One of four ribs in a drone's outer wing, 310 mm from its root. Skins are soft 1.3 mm plastic sheet.

Datum: x forward from the trailing edge, z up.
- Skins' inner faces, above and below z 0: 14.6 / 1.5 at x 62; 20.7 / 3.3 at 100; 25.6 / 6.9 at 164; 23.5 / 8.7 at 216; 11.8 / 5.6 at 264, where nose tape begins.
- Rear web: front face at x 61.5.
- Main web: 4 mm thick at x 163.9, slotted from above down to z 11. Strips 10 wide and 1 thick lie on its top and bottom edges, under the skins.
- Front web: 3 mm thick at x 216, ends against the rib's inboard face.
- A 4 mm tube runs along the upper skin at x 105.
- A 5 mm cable passes at x 114, z 7.
- Air load about 27 N at 3 g.
- 100 a year.

With 27 N spread over about 200 mm the rib is lightly loaded; its work is to keep soft skins in shape. Birch plywood 2 mm thick is enough, laser-cut so that every slot comes out in one pass.

The main web must run through in one length, because its strips carry the wing's bending. So rib and web are halved into each other: the rib's slot is 4.3 mm wide and open from below to z 11.1. Shallow notches above and below it, 10.6 mm wide, let the two strips pass under the skins.

A round-bottomed notch at x 105 holds the tube against the upper skin.

Two windows save weight. The aft one, 74 x 11 mm, also passes the cable; the nose one is about 20 x 17 mm. Between them the wood stays solid, so the main web's slot has full material beside it and the front web has a face to be glued to.

The outline leaves 0.15 mm for glue and stops 0.5 mm short of the tape.

The part in CadQuery (millimetres):

```python
"""Second wing rib."""

import math
import cadquery as cq

SKIN = 1.3
BOND = 0.15  # glue line
FIT = SKIN + BOND  # depth of all that is bonded inside a skin
WING_FOIL = (0.22, 0.28, 0.11, 0.0)
ROOT_CHORD = 328
BEND_CHORD = 170
PANEL = 950
PLY = 4
THIN_PLY = 3
RIB_PLY = 2
SPIGOT = 10
WING_RIB_YS = 160, 310, 460, 700
WEBS = {"main": (184, 123, PANEL - SPIGOT, PLY), "front": (216, 216, WING_RIB_YS[1] - RIB_PLY / 2, THIN_PLY),
        "rear": (60, 60, PANEL - SPIGOT, THIN_PLY)}  # x at the root, x at the end, end, thickness
CAP_W = 10
CAP_T = 1
HALVING_Z = 11
STRINGER_D, STRINGER_AT, NOSE_TAPE = 4, 0.38, 12  # the stringer's share of the chord; how far aft the tape reaches
SIDES = (1, -1)  # upper and lower face, or fore and aft edge


def block(x0, x1, z0, z1):
    """A box between limits, right through the rib."""
    centre = ((x0 + x1) / 2, 0, (z0 + z1) / 2)
    return cq.Workplane("XZ", origin=centre).box(abs(x1 - x0), abs(z1 - z0), 10)


def solve(f, low, high):
    """Where f changes its sign between low and high."""
    for _ in range(40):
        middle = (low + high) / 2
        low, high = (middle, high) if (f(middle) > 0) == (f(low) > 0) else (low, middle)
    return low


def foil_point(foil, chord, bulk, u, side, depth):
    """x, z at u (0 nose, 1 tail) on the upper (1) or lower (-1) face, at a depth under it; bulk is the chord that sets the thickness."""
    nose, tail = foil[:2] if side > 0 else foil[2:]

    def inside(u):
        s = u * u
        return chord - SKIN - (chord - 2 * SKIN) * s, bulk * u * (1 - s) * (nose * (1 - s) + tail * s) + 0.2 * s
    (x, z), (xa, za), (xb, zb) = inside(u), inside(u - 1e-4), inside(u + 1e-4)
    out = (SKIN - depth) / math.hypot(xb - xa, zb - za)
    return x + out * (zb - za), side * (z + out * (xa - xb))


def foil_u(foil, chord, bulk, x, side, depth):
    return solve(lambda u: foil_point(foil, chord, bulk, u, side, depth)[0] - x, 0, 1)


def foil_z(foil, chord, bulk, x, side, depth=0):
    return foil_point(foil, chord, bulk, foil_u(foil, chord, bulk, x, side, depth), side, depth)[1]


def section(foil, chord, bulk, depth, aft, fore):
    """A closed section, cut off square at aft and fore."""
    steps = [k / 16 for k in range(17)]

    def edge_points(side):
        u0, u1 = (foil_u(foil, chord, bulk, x, side, depth) for x in (fore, aft))
        return [foil_point(foil, chord, bulk, u0 + (u1 - u0) * t, side, depth) for t in steps]
    upper, lower = (edge_points(side) for side in SIDES)
    return (
        cq.Workplane("XZ")
        .spline(upper, parameters=steps)
        .lineTo(*lower[-1])
        .spline(lower[::-1], parameters=steps)
        .close()
    )


def panel_foil(y):
    chord = ROOT_CHORD + (BEND_CHORD - ROOT_CHORD) * abs(y) / PANEL
    return WING_FOIL, chord, chord


def web_x(name, y):
    root, end, length, _ = WEBS[name]
    return root + (end - root) * y / length


def stringer_at(y):
    """x, z of the stringer's axis: it halves the upper skin's widest bay."""
    x = STRINGER_AT * panel_foil(y)[1]
    return x, foil_z(*panel_foil(y), x, 1, SKIN + 0.1 + STRINGER_D / 2)


y = WING_RIB_YS[1]

foil, aft, main = panel_foil(y + RIB_PLY / 2), web_x("rear", y) + THIN_PLY / 2 + 0.1, web_x("main", y)
nose = web_x("front", y)

rib = section(*foil, FIT, aft, foil[1] - NOSE_TAPE - 0.5).extrude(RIB_PLY / 2, both=True)

# main web
half = WEBS["main"][3] / 2 + BOND
rib = rib.cut(block(main - half, main + half, -20, HALVING_Z + 0.1))

# spar caps
for side in SIDES:
    floor = side * min(side * foil_z(*foil, main + e * CAP_W / 2, side, FIT + CAP_T + 0.1) for e in SIDES)
    rib = rib.cut(block(main - CAP_W / 2 - 0.3, main + CAP_W / 2 + 0.3, floor, side * 40))

# stringer
x, z = stringer_at(y)
half = STRINGER_D / 2 + BOND
rib = rib.cut(block(x - half, x + half, z - STRINGER_D / 2 - 0.1, 40).edges("|Y").fillet(2))

# lightening windows
for x0, x1 in ((aft + 16, main - 12), (nose + 12, foil[1] - 28)):
    bottom, top = (side * min(side * foil_z(*foil, x, side, FIT + 4) for x in (x0, x1)) for side in (-1, 1))
    rib = rib.cut(block(x0, x1, bottom, top).edges("|Y").fillet(3))

result = rib
```
